- Closes a disinfectant tank and turns the blower's air from a pipe inside the tank into a hose above it.
- Datum: the rim of the tank's neck and its axis. The neck is 94 inside and 104 outside. A screwed ring with a 95 opening holds the cap down on a flat gasket.
- Air pipe: 25 outside, 22 inside, on the axis, ending 12 below the rim. It must seal and still pull out straight.
- Hose: 27 bore, leaving upward 30 to one side.
- Air: 12 l/s at up to 12 kPa. The tank must be under the same pressure.
- Liquid that runs back down the hose must return to the tank, never to the pipe. A 6 mm liquid tube also runs up inside the hose.
- A dosing valve with a 14 mm threaded neck mounts through the cap. Its knob turns 240 degrees.
- Lifted off by hand for cleaning; 200 a year.

Air must cross from the pipe to the hose while liquid goes the other way. A closed chamber under the cap does this: the pipe's mouth stands 13 mm above its floor, so liquid runs past it to a 10 mm hole below the hose. The liquid tube comes up through that hole, and the space left round it also puts the tank under pressure.

The chamber, the groove for the pipe's O-ring and the hose spigot would need several cores in a mould. Printing in chemical-proof resin makes them in one piece at 200 a year.

The socket is 25.4 wide with a flared mouth, so the cap finds the pipe when it is lowered. A 92 mm spigot centres the gasket in the neck. Pressure lifts the cap with 12 kPa × 6,940 mm² = 83 N, taken by a 3 mm flange under the ring. A loop handle leaves 28 mm for fingers, and nine marks round the valve show the dose.

The part in FreeCAD (millimetres):

```python
"""Tank cap. Heights are the whole machine's: the rim of the tank's neck lies at Z 1028, its axis at X 0, Y 0."""

import math
import FreeCAD as App
import Part
from FreeCAD import Vector

WALL = 3  # flange and chamber
TANK_NECK_R = 52
CAP_Z1 = 1036
CAP_T = 6.3
PORT_X = -30
HANDLE_X, HANDLE_R, HANDLE_Z, VALVE_AT, VALVE_D, KNOB_D = 6, 24, 1048, (4, 36), 14, 16
DOSE_TURN = 240
DOSE_STEP = 30
HOSE_BORE = 27
CAP_MOUTH_R = 47.5
HOSE_BARB_D = 28.2
RISER_D = 25
AIR_BORE = 22
TRAP_Z, TRAP_R, TRAP_HOLE, SOCKET_L = 1003, 17, 10, 15  # in the cap
SEAL_LEVELS, SEAL_CORD = (652, 996), 2  # O-rings 25 x 2


def rod(d, z0, z1, spot=(0, 0)):
    """Round boss or bore."""
    return Part.makeCylinder(d / 2, z1 - z0, Vector(*spot, z0))


def cone(d0, d1, z0, z1, spot=(0, 0)):
    """Round boss or hole with draft."""
    return Part.makeCone(d0 / 2, d1 / 2, z1 - z0, Vector(*spot, z0))


def seal_groove(z):
    return rod(RISER_D + 1.6 * SEAL_CORD, z - 0.7 * SEAL_CORD, z + 0.7 * SEAL_CORD)


def trap_outline(more, z):
    """Round the riser and the hose's port."""
    large, small = TRAP_R + more, AIR_BORE / 2 + more
    lean = math.pi / 2 + math.asin((TRAP_R - AIR_BORE / 2) / -PORT_X)
    c, s = math.cos(lean), math.sin(lean)
    a, b = Vector(large * c, -large * s, z), Vector(large * c, large * s, z)
    d, e = Vector(PORT_X + small * c, small * s, z), Vector(PORT_X + small * c, -small * s, z)
    return Part.Face(Part.Wire([
        Part.Arc(a, Vector(large, 0, z), b).toShape(),
        Part.LineSegment(b, d).toShape(),
        Part.Arc(d, Vector(PORT_X - small, 0, z), e).toShape(),
        Part.LineSegment(e, a).toShape(),
    ]))


def handle_outline():
    """An arch on two legs, which stand 1 deep in the cap."""
    y, foot, inner = -4, CAP_Z1 - 1, HANDLE_R - 8

    def at(dy, z):
        return Vector(HANDLE_X, y + dy, z)

    return Part.Face(Part.Wire([
        Part.LineSegment(at(-HANDLE_R, foot), at(-HANDLE_R, HANDLE_Z)).toShape(),
        Part.Arc(at(-HANDLE_R, HANDLE_Z), at(0, HANDLE_Z + HANDLE_R), at(HANDLE_R, HANDLE_Z)).toShape(),
        Part.LineSegment(at(HANDLE_R, HANDLE_Z), at(HANDLE_R, foot)).toShape(),
        Part.LineSegment(at(HANDLE_R, foot), at(inner, foot)).toShape(),
        Part.LineSegment(at(inner, foot), at(inner, HANDLE_Z)).toShape(),
        Part.Arc(at(inner, HANDLE_Z), at(0, HANDLE_Z + inner), at(-inner, HANDLE_Z)).toShape(),
        Part.LineSegment(at(-inner, HANDLE_Z), at(-inner, foot)).toShape(),
        Part.LineSegment(at(-inner, foot), at(-HANDLE_R, foot)).toShape(),
    ]))


DIAL = App.Placement(Vector(*VALVE_AT, CAP_Z1), App.Rotation(Vector(0, 0, 1), 270 - DOSE_TURN / 2))

roof, mouth, socket = CAP_Z1 - CAP_T, TRAP_Z - SOCKET_L, RISER_D + 0.4
port = (PORT_X, 0)

cap = rod(2 * TANK_NECK_R - 4, roof, roof + WALL)
cap = cap.fuse(rod(2 * CAP_MOUTH_R - 0.6, roof, CAP_Z1))
spigot = rod(2 * TANK_NECK_R - 12, roof - 5, roof)  # a spigot that centres the gasket
spigot = spigot.cut(rod(2 * TANK_NECK_R - 18, roof - 5, roof))
spigot = spigot.cut(rod(VALVE_D + 8, roof - 5, roof, VALVE_AT))
cap = cap.fuse(spigot).removeSplitter()
cap = cap.fuse(handle_outline().extrude(Vector(12, 0, 0)))
cap = cap.fuse(rod(HOSE_BORE, roof, CAP_Z1 + 9, port))
cap = cap.fuse(cone(HOSE_BARB_D, HOSE_BORE - 1, CAP_Z1 + 9, CAP_Z1 + 16, port)).removeSplitter()

# The trap: the riser stands 13 above its floor. What runs back down the hose drops into the tank round the liquid tube,
# by the hole that also lets the air press on the liquid
cap = cap.fuse(rod(RISER_D + 9, mouth, TRAP_Z))
cap = cap.fuse(trap_outline(WALL, roof).extrude(Vector(0, 0, TRAP_Z - WALL - roof))).removeSplitter()
cap = cap.cut(trap_outline(0, roof).extrude(Vector(0, 0, TRAP_Z - roof)))
cap = cap.cut(rod(AIR_BORE, roof, CAP_Z1 + 16, port))
cap = cap.cut(rod(TRAP_HOLE, TRAP_Z - WALL, TRAP_Z, port))
cap = cap.cut(rod(socket, mouth, TRAP_Z))
cap = cap.cut(cone(socket + 3, socket, mouth, mouth + 3))
cap = cap.cut(seal_groove(SEAL_LEVELS[1]))
cap = cap.cut(rod(VALVE_D + 0.3, roof, CAP_Z1, VALVE_AT))

mark = Part.makeBox(3, 0.8, 0.5, Vector(KNOB_D / 2 + 4 - 1.5, -0.4, -0.5))
for turn in range(0, DOSE_TURN + 1, DOSE_STEP):  # the dose's scale
    spin = App.Placement(Vector(0, 0, 0), App.Rotation(Vector(0, 0, 1), turn))
    cap = cap.cut(mark.transformed((DIAL * spin).toMatrix()))

result = cap.removeSplitter()
Part.show(result)
```
